A sensor plate stands off the side of a cast gearbox on two round spacers, but the casting has machined metal for a screw only further out. This part bridges the 27 mm between an M6 thread in the machined band and the axis of one spacer. The spacer is 15 mm across and 8 mm long. An M5 × 16 screw passes through the 3 mm sensor plate and the spacer, and must find its thread here. Under the spacer the cast surface lies 3 mm behind the band. Two of these parts, tied together by the sensor plate, carry less than 0.2 kg indoors. A year's output takes 100.

A flat bar with two holes is enough. It lies on the machined band at one end and reaches out over the lower cast surface at the other, so that rough face never has to be machined.

The screw length sets the thickness: 16 − 3 − 8 leaves 5 mm, so the M5 screw ends level with the back and has six turns of thread. The outer end has a 6.6 mm clearance hole for the M6 screw.

I make it 18 mm wide, which supports the whole 15 mm spacer, and 45 mm long, with 4 mm corners. It is laser-cut from S235, tapped and blackened. One screw alone lets a strip swivel, and the sensor plate doesn't quite stop that by its shape: all four screws stand in one line, so with loose screws the play in the holes lets the plate shift about 5 mm sideways. Friction holds it once they are tight: 0.2 kg at 27 mm is 0.05 N m, and an M6 screw tightened to 5 kN holds about 3 N m.

The part in build123d (millimetres):

```python
"""Detector strip."""

from functools import cache
from build123d import *

CLEAR = {2: 2.4, 2.5: 2.9, 3: 3.4, 4: 4.5, 5: 5.5, 6: 6.6, 8: 9, 10: 11}
STRIP_W = 18
STRIP_T = 5
STRIP_SCREWS = (-56, 56)
SPACER_Z = (-29, 29)
STRIP_SPAN = STRIP_SCREWS[1] - SPACER_Z[1]
DOWN = (Align.CENTER, Align.CENTER, Align.MAX)


def hole(d, depth):
    Cylinder(d / 2, depth, align=DOWN, mode=Mode.SUBTRACT)


@cache
def make_detector_strip():
    """The foot of one spacer, whose axis is the z axis. The back, toward the casting, lies on z = 0;
    the spacer stands on the face at z = STRIP_T, and the M6 screw's hole lies toward +y."""
    with BuildPart() as strip:
        with BuildSketch():
            with Locations((0, STRIP_SPAN / 2)):
                RectangleRounded(STRIP_W, STRIP_SPAN + STRIP_W, 4)
        extrude(amount=STRIP_T)
        with Locations((0, STRIP_SPAN, STRIP_T)):
            hole(CLEAR[6], STRIP_T)
        with Locations((0, 0, STRIP_T)):
            hole(5, STRIP_T)
    return strip.part


result = make_detector_strip()
```
